This housing is the elbow of a welding robot and holds the gears that roll its forearm. The roll axis is x; the elbow axis runs along y at x = 0, z = -95 mm. The elbow reducer's 142 mm case, with M5 threads on a 131 mm circle, lies from y = -87 to -59, and its motor adapter's 85 mm spigot enters from +y. A front housing meets x = 150 and carries the 128 mm output gear, with teeth at x = 130 to 141 and a 60x72x7 seal behind. A countershaft at y = 71.4, z = 3.1 has a 24x6 mm bearing at x = 121 and a 52.2 mm wheel at x = 109.5 to 117.5. The roll motor's plate seats at x = 95, its pinion at y = 78.3, z = 32.9. A harness plate lies on the web at y = -57, with two M6 at x = 48 and 76, z = 0. 6 mm gauge pins set the zero of the elbow, at x = 40, z = -172, and of the roll, at y = -17, z = 47. A 20 mm stop pin along y at x = 102, z = -123 takes 13 kN. Elbow torque peaks at 433 N m. A wire feeder needs four M6, 20 by 46 mm, on top. Mass loads the shoulder; 1,500 a year.

Mass here hangs on the shoulder, and the shape has two crossing axes with rooms inside. A sand casting in A356 suits both, with a core in the gear room and a pair round the reducer's ring.

The ring is 158 mm across, which leaves about 8 mm round the reducer. Fourteen M5 screws hold it. The gear room is 132 mm wide and 23 mm deep, so the output gear has 2 mm all round. The countershaft's bearing seat and two dowel holes for the front housing are cut in one set-up, since that housing carries the output gear and so sets the mesh.

The wheel goes in from the rear, in its own 55 mm room behind the bearing. The stop pin's seat is gripped for 30 mm, but only below a relief 30 mm wide and 25 mm deep. In a crash the pin can bend there instead of breaking the casting's edge. A pad on top is milled flat for the feeder.

The part in build123d (millimetres):

```python
"""Elbow casing. J3 is the elbow axis, J4 the roll axis."""

import math
from dataclasses import dataclass
from functools import cache
from build123d import *

SIDES = {"+X": (1, 0, 0), "-X": (-1, 0, 0), "+Y": (0, 1, 0), "-Y": (0, -1, 0), "+Z": (0, 0, 1), "-Z": (0, 0, -1)}
PITCH = {3: 0.5, 4: 0.7, 5: 0.8, 6: 1, 8: 1.25, 10: 1.5, 16: 2}
CLEARANCE = {3: 3.4, 4: 4.5, 5: 5.5, 6: 6.6, 8: 9, 16: 17.5}
COUNTERBORE = {3: 6, 4: 8, 5: 9.5, 6: 11, 16: 32}
LEAD_IN = 0.5  # chamfer at every seat, spigot and shaft end
TIGHT = 0.008  # comes off a ball bearing's seat (M7)
PRESS = 0.03  # comes off the seat of the crossed-roller bearing, which is in the front housing
SMALL_DOWEL = (4, 10)
MASTER_PIN = 6
DRAFT, STOCK = 1.5, 2.5  # on a casting's walls, and on its machined faces
CASING_PARTING = 113
ELBOW_SPLIT = -70


@dataclass(frozen=True)
class Holes:
    """Like holes in the face that looks toward side and lies at that coordinate."""

    side: str
    at: float
    points: list  # the other two coordinates, in the order x, y, z
    steps: list  # (diameter, depth), from the mouth inward
    thread: bool = False  # the last step is tapped
    blind: bool = False
    fits: tuple = ()  # diameters that are bored or reamed to a fit


@dataclass(frozen=True)
class Teeth:
    module: float
    count: int
    start: float
    width: float

    @property
    def tip(self):
        return self.module * (self.count + 2)

    @property
    def thinning(self):
        return self.module * BACKLASH / 2


@dataclass(frozen=True)
class Motor:
    frame: float
    flange: float
    pilot: float
    bolt_circle: float
    bolt: int
    body: float
    cap: float
    cap_across: float
    stack: float
    brake: float
    shaft: float
    shoulder: float
    shaft_end: float
    shaft_screw: int
    key: tuple


@dataclass(frozen=True)
class Reducer:
    case: float
    case_circle: float
    output: float
    output_circle: float
    wave: float
    motor: Motor


def tapped(side, at, points, size, depth, blind=True):
    return Holes(side, at, points, [(size, depth)], thread=True, blind=blind)


def cleared(side, at, points, size, depth, sunk=0):
    return Holes(side, at, points, ([(COUNTERBORE[size], sunk)] if sunk else []) + [(CLEARANCE[size], depth)])


def reamed(side, at, points, size, depth, blind=False, sunk=0):
    return Holes(side, at, points, ([(2 * size, sunk)] if sunk else []) + [(size, depth)], blind=blind, fits=(size,))


def dowelled(side, at, points, dowel=SMALL_DOWEL):
    return reamed(side, at, points, dowel[0], dowel[1] / 2 + 1, blind=True)


def polar(radius, angle, centre=(0, 0)):
    return (centre[0] + radius * math.cos(math.radians(angle)), centre[1] + radius * math.sin(math.radians(angle)))


def ring(diameter, angles, centre=(0, 0)):
    return [polar(diameter / 2, angle, centre) for angle in angles]


def corners(width, height, centre=(0, 0)):
    return [(centre[0] + i * width / 2, centre[1] + j * height / 2) for i, j in ((-1, -1), (1, -1), (1, 1), (-1, 1))]


def centres(a, b):
    return a.module * (a.count + b.count) / 2


def along(side, at, point=(0, 0), turn=0):
    """A place on the face at that coordinate, with its z toward side."""
    origin = list(point)
    origin.insert("XYZ".index(side[1]), at)
    return Plane(tuple(origin), SIDES["+Y" if side[1] == "X" else "+X"], SIDES[side]).location * Rot(0, 0, turn)


ELBOW_OFFSET = 95
CENTRE = [(0, 0)]
ELBOW = (0, -ELBOW_OFFSET)
J1_MOTOR = Motor(frame=90, flange=8, pilot=80, bolt_circle=100, bolt=6, body=92, cap=32, cap_across=80, stack=54, brake=0,
                 shaft=14, shoulder=8, shaft_end=35, shaft_screw=4, key=(5, 20))
SMALL = Reducer(case=142, case_circle=131, output=112, output_circle=98, wave=78, motor=J1_MOTOR)  # the elbow's reducer
CASE_ANGLES = [90 * q + 11 * (k - (count - 1) / 2) for q, count in enumerate((7, 6, 7, 6)) for k in range(count)]
CASE_DOWEL = 45
J3_CASE_ANGLES = [a for k, a in enumerate(CASE_ANGLES) if k % 13 in (0, 2, 4, 6, 8, 10, 12)]
CASE_FOOT = 4
CASE_TOP = 32
HOUSING_TOP = 42
ADAPTER_PILOT = 85
RING_LEAD_IN = 1
ACCESS = 8  # thread of the plug where old grease comes out of the gear room
STOPPER_D = 20
STOPPER_SUNK = 55
STOPPER_RELIEF = (30, 25)
MASTER_EAR = 20
J3_MASTER = (40, -77)
J3_FACE = -91
BEARINGS = {"608": (8, 22, 7), "688": (8, 16, 5), "6202": (15, 35, 11), "6803": (17, 26, 5), "6809": (45, 58, 7), "6901": (12, 24, 6),
            "5013": (50, 80, 13)}
CROSSED_ROLLER = "5013"
SEAT = {name: outer - (PRESS if name == CROSSED_ROLLER else TIGHT) for name, (_, outer, _) in BEARINGS.items()}
J4_SEAL = (60, 72, 7)
BACKLASH = 0.04
J4_PINION_TEETH, J4_WHEEL_TEETH = Teeth(0.6, 17, 33, 9), Teeth(0.6, 85, 0, 8)
J4_SHAFT_TEETH, J4_GEAR_TEETH = Teeth(1, 17, 17, 15), Teeth(1, 126, 30, 11)
J4_SHAFT_ANGLE = 2.5
J4_MOTOR_ANGLE = 77
J4_SHAFT_AT = polar(centres(J4_GEAR_TEETH, J4_SHAFT_TEETH), J4_SHAFT_ANGLE)
J4_MOTOR_AT = polar(centres(J4_WHEEL_TEETH, J4_PINION_TEETH), J4_MOTOR_ANGLE, J4_SHAFT_AT)
J4_MASTER = (-17, 47)
GEARBOX = [(-87, -4, 70), (-61, 68, 6), (-49, 70, 6), (-34, 85, 8), (37, 84, 10), (98, 39, 10), (99, 0, 40), (80, -46, 70), (36, -85, 60),
           (-22, -88, 60), (-72, -56, 60)]
CASING_BACK = 97
CASING_FRONT = 150
BLOCK, BLOCK_X = [(33, -29, 6), (123, -29, 6), (123, 93, 6), (33, 93, 6)], (95, 122)
BULGE_AT, BULGE, BULGE_FRONT = (69, 27), 88, 140
TOP_PAD = ((CASING_BACK + 2, 136), (-28, 37), (76, 97))
ELBOW_RING, WEB_Y = 158, (J3_FACE + CASE_FOOT + 1, -57)
WEB = [(-30, -25), (10, -171), (114, -154, 8), (114, 12), (97, 30)]
CHIN, CHIN_X = [(46, -72), (8, -114), (-30, -156, 10), (-80, -156), (-80, -20)], (86, 116)
J3_STOPPER, STOPPER_BOSS = polar(106, -15.5, ELBOW), 44
J3_EAR = (ELBOW[0] + J3_MASTER[0], ELBOW[1] + J3_MASTER[1])
BLOCK_BOSS = ((115, 3), 10, 127)  # place, diameter, x of its face
FEEDER_SCREWS = corners(20, 46, (117.5, 4))  # for the wire feeder's bracket
FRONT_SCREWS = [(-77, 0), (-62, 46), (-20, 76), (35, 70), (87, 35), (91, 8), (75, -27), (40, -68), (-8, -77), (-55, -55)]
FRONT_DOWELS = [(60, 54), (-71, -29)]
J4_ADAPTER_SCREWS, J4_ADAPTER_DOWEL = [(103, 85.5), (113, -20), (60, 85.5), (47, -20)], (41, 41)
ELBOW_PLATE_SCREWS = [(48, 0), (76, 0)]
GREASE_INLET, SPOT_FACE = (105, 19), (12, 1)
GREASE_WAY = (100.5, 17)
GEAR_ROOM = (132, 23)
J4_FLOOR = CASING_FRONT - GEAR_ROOM[1]
CASING_HOLES = {
    "J3 seat": Holes("-Y", J3_FACE + CASE_FOOT, [ELBOW], [(SMALL.case, CASE_TOP - CASE_FOOT), (ADAPTER_PILOT, HOUSING_TOP - CASE_FOOT)],
                     fits=(SMALL.case, ADAPTER_PILOT)),
    "J3 case screws": cleared("-Y", J3_FACE + CASE_TOP, ring(SMALL.case_circle, [-a for a in J3_CASE_ANGLES], ELBOW), 5, HOUSING_TOP - CASE_TOP),
    "J3 case dowel": dowelled("-Y", J3_FACE + CASE_TOP, ring(SMALL.case_circle, [-CASE_DOWEL], ELBOW)),
    "J3 mastering hole": reamed("-Y", WEB_Y[0], [J3_EAR], MASTER_PIN, WEB_Y[1] - WEB_Y[0]),
    # The bore takes the blow; the screw only keeps the stopper in it, and its head lies below the bend
    "stopper seat": Holes("-Y", WEB_Y[0], [J3_STOPPER], [STOPPER_RELIEF, (STOPPER_D, STOPPER_SUNK), (6, STOPPER_SUNK + 11)], thread=True, blind=True,
                          fits=(STOPPER_D,)),
    "plate screws": Holes("-Y", WEB_Y[0], ELBOW_PLATE_SCREWS, [(8, 15), (6, WEB_Y[1] - WEB_Y[0])], thread=True),
    "gear room": Holes("+X", CASING_FRONT, CENTRE, [GEAR_ROOM, (J4_SEAL[1], 31), (66, CASING_FRONT - CASING_BACK)], fits=(J4_SEAL[1],)),
    "shaft seat": Holes("+X", CASING_FRONT, [J4_SHAFT_AT], [(28, GEAR_ROOM[1]), (SEAT["6901"], GEAR_ROOM[1] + 6), (21, 32)], fits=(SEAT["6901"],)),
    "J4 mastering hole": reamed("+X", J4_FLOOR, [J4_MASTER], MASTER_PIN, J4_FLOOR - CASING_BACK),  # the grease outlet's plug closes it
    "front screws": tapped("+X", CASING_FRONT, FRONT_SCREWS, 6, 15),
    "dowels": Holes("+X", CASING_FRONT, FRONT_DOWELS, [(5, 8)], blind=True, fits=(5,)),
    "grease inlet": Holes("+X", BULGE_FRONT, [GREASE_INLET], [SPOT_FACE, (6, 25)], thread=True),
    "grease way": Holes("-X", BLOCK_X[0], [GREASE_WAY], [(16, 20)], blind=True),
    "grease outlet": Holes("-X", CASING_BACK, [J4_MASTER], [(15, SPOT_FACE[1]), (ACCESS, 12)], thread=True, blind=True),
    "equipment hole": tapped("+X", BLOCK_X[1], [(50, 83)], 5, 6),
    "feeder screws": tapped("+Z", TOP_PAD[2][1], FEEDER_SCREWS, 6, 12),
    "adapter dowel": Holes("-X", BLOCK_X[0], [J4_ADAPTER_DOWEL], [(5, 8)], blind=True, fits=(5,)),
    "wheel room": Holes("-X", BLOCK_X[0], [J4_SHAFT_AT], [(55, 23.5)], blind=True),
    "pinion room": Holes("-X", BLOCK_X[0], [J4_MOTOR_AT], [(24, 29)], blind=True),
    "outer adapter screws": tapped("-X", BLOCK_X[0], J4_ADAPTER_SCREWS[:2], 6, BLOCK_X[1] - BLOCK_X[0], blind=False),
    "inner adapter screws": tapped("-X", BLOCK_X[0], J4_ADAPTER_SCREWS[2:], 6, 13),
}


def outline(points):
    """A polygon that faces up; a point's third number rounds its corner."""
    anticlockwise = sum(points[k - 1][0] * p[1] - points[k - 1][1] * p[0] for k, p in enumerate(points)) > 0
    with BuildSketch() as sketch:
        with BuildLine():
            Polyline([p[:2] for p in points][::1 if anticlockwise else -1], close=True)
        make_face()
        for x, y, radius in (p for p in points if len(p) == 3 and p[2]):
            fillet(sketch.vertices().sort_by_distance((x, y, 0))[0], radius)
    return sketch.sketch


def slab(sketch, axis, span, mode=Mode.ADD, taper=0):
    """Extrudes a sketch, drawn in the other two coordinates, along an axis from span[0] to span[1]."""
    side = {"X": "+X", "Y": "-Y", "Z": "+Z"}[axis]
    length = (span[1] - span[0]) * sum(SIDES[side])
    prism = extrude(sketch, abs(length), dir=SIDES["+Z"], taper=taper, mode=Mode.PRIVATE)
    add(along(side, span[0]) * (prism if length > 0 else prism.mirror(Plane.XY)), mode=mode)


def disc(diameter, centre=(0, 0)):
    with BuildSketch() as sketch, Locations(centre):
        Circle(diameter / 2)
    return sketch.sketch


def softened(sketch, axis, span, radius, ends=(0, 1), draft=0):
    """A slab whose rims at the ends named are rounded."""
    with BuildPart() as part:
        slab(sketch, axis, span, taper=draft)
        fillet([e for end in ends for e in edges_at(part, axis, span[end])], radius)
    return part.part


def parted(sketch, axis, span, parting, radius=0, ends=(0, 1)):
    """A slab with draft both ways from the parting."""
    with BuildPart() as part:
        for end in span:
            slab(sketch, axis, (parting, end), taper=DRAFT)
        if radius:
            fillet([e for end in ends for e in edges_at(part, axis, span[end])], radius)
    return part.part


def edges_at(part, axis, at):
    k = "XYZ".index(axis)
    return part.edges().filter_by(lambda e: all(abs(tuple(e @ t)[k] - at) < 1e-4 for t in (0, 0.3, 0.7)))


def blend(part, radius, *places):
    """Cast fillets, each along the edge that lies nearest a place."""
    fillet([part.edges().sort_by_distance(place)[0] for place in places], radius)


def spun(points):
    """The solid that (radius, z) points sweep about z."""
    with BuildPart() as part:
        revolve(Plane.XZ * outline(points), Axis.Z)
    return part.part


def core_depth(size, depth):
    """How deep a blind thread is drilled."""
    return depth + 2 * PITCH[size]


def hole_section(holes):
    """Half of a hole's section, from its mouth at z = 0 downward."""
    points, top = [(0, 0)], 0
    for diameter, depth in holes.steps:
        r = diameter / 2
        points += [(r + LEAD_IN, -top), (r, -top - LEAD_IN)] if diameter in holes.fits else [(r, -top)]
        points.append((r, -depth))
        top = depth
    if holes.thread and holes.blind:
        r, deep = (diameter - PITCH[diameter]) / 2, core_depth(diameter, depth)
        return points + [(r, -depth), (r, -deep), (0, -deep - r / math.tan(math.radians(70)))]
    return points + [(0, -top)]


def bore(table):
    for holes in table.values():
        tool = spun(hole_section(holes))
        with Locations([along(holes.side, holes.at, p) for p in holes.points]):
            add(tool, clean=False, mode=Mode.SUBTRACT)


def ear(place, axis, span, parting):
    """A boss on a ring, for a mastering hole."""
    with BuildSketch() as sketch:
        SlotCenterPoint(Vector(place) + (Vector(axis) - Vector(place)).normalized() * MASTER_EAR / 2, place, MASTER_EAR)
    return parted(sketch.sketch, "Y", span, parting, 1.5)


def ring_lead_in(side, at, centre):
    """The chamfer over which an adapter's O-ring slides in."""
    r = ADAPTER_PILOT / 2 + RING_LEAD_IN
    add(along(side, at, centre) * spun([(0, 0), (r, 0), (r - 2, -2), (0, -2)]), mode=Mode.SUBTRACT)


@cache
def elbow_casing_casting():
    with BuildPart() as part:
        add(parted(outline(GEARBOX), "X", (CASING_BACK, CASING_FRONT), CASING_PARTING, 4, [0]))
        add(parted(outline(BLOCK), "X", BLOCK_X, CASING_PARTING, 3, [1]))
        add(softened(disc(BULGE, BULGE_AT), "X", (BLOCK_X[1] - 5, BULGE_FRONT), 2, [1], DRAFT))
        (y0, y1), (z0, z1) = TOP_PAD[1:]
        add(parted(outline([(y0, z0, 3), (y1, z0, 3), (y1, z1 + STOCK, 6), (y0, z1 + STOCK, 6)]), "X", TOP_PAD[0], CASING_PARTING, 2))
        add(parted(disc(ELBOW_RING, ELBOW), "Y", (J3_FACE + CASE_FOOT, J3_FACE + HOUSING_TOP), ELBOW_SPLIT, 0.8))
        add(parted(outline(WEB), "Y", WEB_Y, ELBOW_SPLIT))
        add(parted(outline(CHIN), "X", CHIN_X, CASING_PARTING, 2.5))
        blend(part, 5, (BLOCK_X[1], *polar(BULGE / 2, 30, BULGE_AT)))
        blend(part, 4, (TOP_PAD[0][1], 0, GEARBOX[4][1]))
        blend(part, 5, (CHIN_X[1], *GEARBOX[9][:2]))
        blend(part, 5, *((x, WEB_Y[1], z) for x, z in ring(ELBOW_RING, (50, -30), ELBOW)))
        add(softened(disc(STOPPER_BOSS, J3_STOPPER), "Y", WEB_Y, 3, [1]))
        add(ear(J3_EAR, ELBOW, WEB_Y, ELBOW_SPLIT))
        place, diameter, face = BLOCK_BOSS
        add(softened(disc(diameter, place), "X", (BLOCK_X[1] - 1, face), 2, [1]))
    return part.part


with BuildPart() as part:
    add(elbow_casing_casting())
    split(bisect_by=Plane.XY.offset(TOP_PAD[2][1]), keep=Keep.BOTTOM)
    bore(CASING_HOLES)
    ring_lead_in("+Y", J3_FACE + HOUSING_TOP, ELBOW)

result = part.part
```
